This removable panel closes the back of an oven's control column, 170 × 762 mm, and carries its outside connections. 300 a year.

From the panel's centre, x away from the oven, z up, in mm:

- Column trays: 4.2 tapping screws at (±55, ±370); their 20 mm edges also lie along the oven's wall.
- Two KF25 ports, 19 spigots, at (52, 64) and (52, −58); each has three 4.2 tapping screws on a 50 circle, one straight below. The pump's hose exerts about 539 mm² × 0.101 MPa = 54 N.
- Breaker, 35.6 wide, at (18, −190), its terminal screws 32.5 above and below. Its bracket has two screws 94 apart, level. A small cover, two screws 96 apart, upright, goes over it.
- M20 cord gland at (18, −320).
- M5 earth stud, flange 12, welded to the inner face at (−20, 330), for an earth wire from the oven's wall.
- Two 12.7 pipes, already fitted, leave the oven's wall 28 ahead of the panel's outer face at z 211 and −187.

The side cover ends 30.5 ahead of that face.

The panel has to come on from behind, over pipes that are already in place, and then carry ports, breaker and cord. I fold it as a channel from laser-cut 1.52 mm DC01, with both long edges turned forward 30 mm to stiffen it against the hose's 54 N.

The edge at the oven would hit the two pipes. It has a 20 mm wide open notch for each, 12 mm deep with a round end, which leaves 3.6 mm round the tube. This edge also stops 21 mm from top and bottom, clear of the trays' edges.

A 40 × 80 mm window frames the breaker, so a screwdriver reaches the terminals, 32.5 mm from its centre, with the panel on. The small cover closes the window again.

Ports pass through 20 mm holes, and their screws cut threads in 3.3 mm ones. Screws into the trays and the breaker's bracket get 5.5 mm holes, wide enough for the scatter of a welded frame.

The mains come in here, and painted joints are no sure earth, so the panel has an earth wire of its own. Its stud is welded on and needs no hole; the program draws only the sheet, without the stud.

CAD program (build123d, mm):

```python
"""Service panel. The column's back, with ports, breaker and cord; its y points down."""

import math
from build123d import *

T = 1.52  # sheet
RELIEF = 0.5  # of a flange's end from the next bend
COVER_HOLE = 5.5
PILOT = {2.9: 2.3, 3.5: 2.8, 4.2: 3.3}  # holes that tapping screws cut their thread in
HALF_W, HALF_H, DEPTH = 375, 381, 636
FLANGE = 20
COLUMN_W = 170
COLUMN_RETURN = 30
COLUMN_X = HALF_W + COLUMN_W / 2
SEAM_Z = HALF_H - 11
RETURN_Z = HALF_H - FLANGE - 1  # the flange at the oven stops short of the trays
SERVICE_SCREW_X = (-55, 55)
SUCTION_AT = (173, -187)
VENT_AT = (-197, 211)
VALVE_Z = (64, -58)
ELBOW_X = 52
PIPE_Y = 608
PIPE_SLOT = 20
PORT_PCD = 50
PORT_SPIGOT = 19
BREAKER_AT = (478, -190)
BRACKET_PITCH = 94
GLAND_AT = (478, -320)
GLAND_HOLE = 20.2
BREAKER_WINDOW = (40, 80)
BREAKER_COVER_SCREWS = [(0, -48), (0, 48)]
X, Y, Z = Vector(1, 0, 0), Vector(0, 1, 0), Vector(0, 0, 1)
DOWN = (Align.CENTER, Align.CENTER, Align.MAX)
CUT = Mode.SUBTRACT


def outline(corners, plane=Plane.XY):
    """A sketch through corners (u, v) or (u, v, radius)."""
    with BuildSketch() as shape:
        Polygon(*[c[:2] for c in corners], align=None)
        for u, v, radius in (c for c in corners if len(c) == 3):
            fillet(shape.vertices().sort_by_distance((u, v, 0))[0], radius)
    return plane * shape.sketch


def folded(line, t, plane=Plane.XY, r=None):
    """The section of a folded sheet that lies to the left of line; the inside radius is t unless given."""
    r = r or t
    points = [Vector(*p) for p in line]
    lefts = [Z.cross(b - a).normalized() for a, b in zip(points, points[1:])]
    near, far = [], []
    for p, a, b in zip(points, lefts[:1] + lefts, lefts + lefts[-1:]):
        q, turn = p + (a + b) * (t / (1 + a.dot(b))), a.cross(b).Z
        radii = ((), ()) if abs(turn) < 1e-9 else ((r + t,), (r,)) if turn > 0 else ((r,), (r + t,))
        near.append((p.X, p.Y, *radii[0]))
        far.append((q.X, q.Y, *radii[1]))
    return outline(near + far[::-1], plane)


def channel(width, height, t, plane, r=None):
    """A folded U, its back on the plane's first axis."""
    return folded([(-width / 2, height), (-width / 2, 0), (width / 2, 0), (width / 2, height)], t, plane, r)


def block(xs, ys, zs, mode=Mode.ADD):
    """Adds or cuts a box between limits."""
    with Locations((min(xs), min(ys), min(zs))):
        Box(*(abs(b - a) for a, b in (xs, ys, zs)), align=Align.MIN, mode=mode)


def drill(places, d, depth=None):
    """Cuts holes along each place's z: through, or down to depth."""
    with Locations(*places):
        Cylinder(d / 2, depth or 200, align=DOWN if depth else Align.CENTER, mode=CUT)


def pair(pitch, middle=(0, 0)):
    return [(middle[0] + i * pitch / 2, middle[1]) for i in (-1, 1)]


def circle_of(pcd, count, middle=(0, 0)):
    """Evenly spaced points, the first toward +y, which is down on this panel."""
    turns = [2 * math.pi * i / count for i in range(count)]
    return [(middle[0] + pcd / 2 * math.sin(a), middle[1] + pcd / 2 * math.cos(a)) for a in turns]


PORTS = [(COLUMN_X + ELBOW_X, z) for z in VALVE_Z]


def column_face():
    """Adds the channel that closes an end of the column: face on z = 0, the cabinet at -x."""
    extrude(channel(COLUMN_W, COLUMN_RETURN, T, Plane((0, 0, 0), X, Y)), amount=HALF_H, both=True)
    for s in (-1, 1):
        block((-COLUMN_W / 2, 2 * T + RELIEF - COLUMN_W / 2), (s * RETURN_Z, s * HALF_H), (-COLUMN_RETURN, 0), CUT)


breaker, gland, *ports = [(x - COLUMN_X, -z) for x, z in (BREAKER_AT, GLAND_AT, *PORTS)]
with BuildPart() as panel:
    column_face()
    drill([(x, z) for x in SERVICE_SCREW_X for z in (-SEAM_Z, SEAM_Z)] + pair(BRACKET_PITCH, breaker), COVER_HOLE)
    drill(ports, PORT_SPIGOT + 1)
    drill([p for port in ports for p in circle_of(PORT_PCD, 3, port)], PILOT[4.2])
    drill([gland], GLAND_HOLE)
    with BuildSketch(Plane.YZ.offset(-COLUMN_W / 2)):  # its flange slides over the chamber's pipes
        with Locations(*[(-z, PIPE_Y - DEPTH - PIPE_SLOT / 2) for _, z in (SUCTION_AT, VENT_AT)]):
            SlotCenterToCenter(PIPE_SLOT, PIPE_SLOT, rotation=90)
    extrude(amount=T, mode=CUT)
    with Locations(breaker):
        Box(*BREAKER_WINDOW, 4 * T, mode=CUT)
        drill(BREAKER_COVER_SCREWS, PILOT[4.2])

result = panel.part
```
